Design the plate that joins a servo motor to the strain wave reducer in a robot's elbow. Datum: the reducer's flat rear face, on its axis.

- Reducer: 107 mm across, with a rear spigot of 66.97 mm that stands out 3 mm. It has eight through holes for M5 on a 96 mm circle, the first at 22.5 degrees. The same screws clamp plate and reducer to the arm. Four more M5 on that circle, the first at 45 degrees, hold the reducer alone; their heads lie 0.5 mm under its rear face, in 9 mm counterbores.
- Motor: 60 mm frame, 1.6 kg, 50 mm pilot 3 mm high, four M4 on a 70 mm circle, the first at 45 degrees. Its flange must lie 16 mm behind the datum, or the wave generator on its shaft sits wrong.
- The arm's recess round both is 108 mm wide.
- Grease inside, coolant splash outside.
- Motor reaction 2 N m peak.
- 300 a year.

The wave generator has to run on the reducer's axis, so the plate is centred on the reducer's own spigot, in a recess 67 mm wide and 3.5 deep. The extra half millimetre makes the flat faces meet first. On the other side a 50 mm bore takes the motor's pilot.

It is a 107 mm disc, 16 mm thick, turned from 6061. Steel would add weight at the elbow for a load of only 2 N m.

Grease is held by an O-ring groove in each face. The one toward the reducer ends at 85.7 mm, inside the ring of M5 holes and counterbores, which starts at 87 mm, so those need no seal. The one toward the motor ends at 59.7 mm, inside the motor's screws. The M4 threads are blind, 7.5 mm deep. The eight M5 screws pass straight through the plate with their heads on its outer side, where a driver reaches them.

The part in CadQuery (millimetres):

```python
"""J3 (elbow) motor plate. z = 0 is the motor's face and z points to the reducer, whose rear face, the brief's datum, lies on z = 16."""

import cadquery as cq

LEAD = 0.5  # lead-in chamfer
CORD_DEPTH = 1.5
CORD_WIDTH = 2.65
STRETCH = 0.4
PITCH = {4: 0.7}
CLEAR = {5: 5.5}

J3_MOTOR_PILOT, J3_MOTOR_PCD, J3_MOTOR_SCREW = 50, 70, 4
J3_MOTOR_SEAL = J3_MOTOR_PILOT + 4
J3_WAVE_OD, J3_WAVE_PCD, J3_WAVE_COUNT, J3_WAVE_SCREW = 107, 96, 8, 5
J3_WAVE_PILOT = 67
PLATE3_THICK, PLATE3_SEAL = 16, 80
PLATE3_MOTOR_DEPTH = 7.5


def face_groove(body, side, bore):
    """Groove in a flat face; an O-ring of that bore is stretched over its inner wall, and so stays in it."""
    inner = bore + STRETCH
    return (
        body.faces(side).workplane(origin=(0, 0, 0))
        .circle(inner / 2 + CORD_WIDTH)
        .circle(inner / 2)
        .cutBlind(-CORD_DEPTH)
    )


plate = (
    cq.Workplane("XY")
    .circle(J3_WAVE_OD / 2)
    .circle(J3_MOTOR_PILOT / 2)
    .extrude(PLATE3_THICK)
    .faces(">Z").workplane(origin=(0, 0, 0))
    .circle(J3_WAVE_PILOT / 2)
    .cutBlind(-3.5)
)
plate = plate.faces(">Z").edges().chamfer(LEAD)
plate = plate.faces("<Z").edges(cq.selectors.RadiusNthSelector(0)).chamfer(LEAD)
plate = plate.faces("<Z").edges(cq.selectors.RadiusNthSelector(-1)).chamfer(1)

plate = face_groove(plate, "<Z", J3_MOTOR_SEAL)
plate = face_groove(plate, ">Z", PLATE3_SEAL)

# head screws
plate = (
    plate.faces("<Z").workplane(origin=(0, 0, 0))
    .polarArray(J3_WAVE_PCD / 2, 180 / J3_WAVE_COUNT, 360, J3_WAVE_COUNT)
    .hole(CLEAR[J3_WAVE_SCREW])
)

# motor screws, tapped
pitch = PITCH[J3_MOTOR_SCREW]
for d, depth in (
    (J3_MOTOR_SCREW - pitch, PLATE3_MOTOR_DEPTH + 2 * pitch),
    (J3_MOTOR_SCREW, PLATE3_MOTOR_DEPTH),
):
    plate = (
        plate.faces("<Z").workplane(origin=(0, 0, 0))
        .polarArray(J3_MOTOR_PCD / 2, 45, 360, 4)
        .hole(d, depth)
    )

result = plate
```
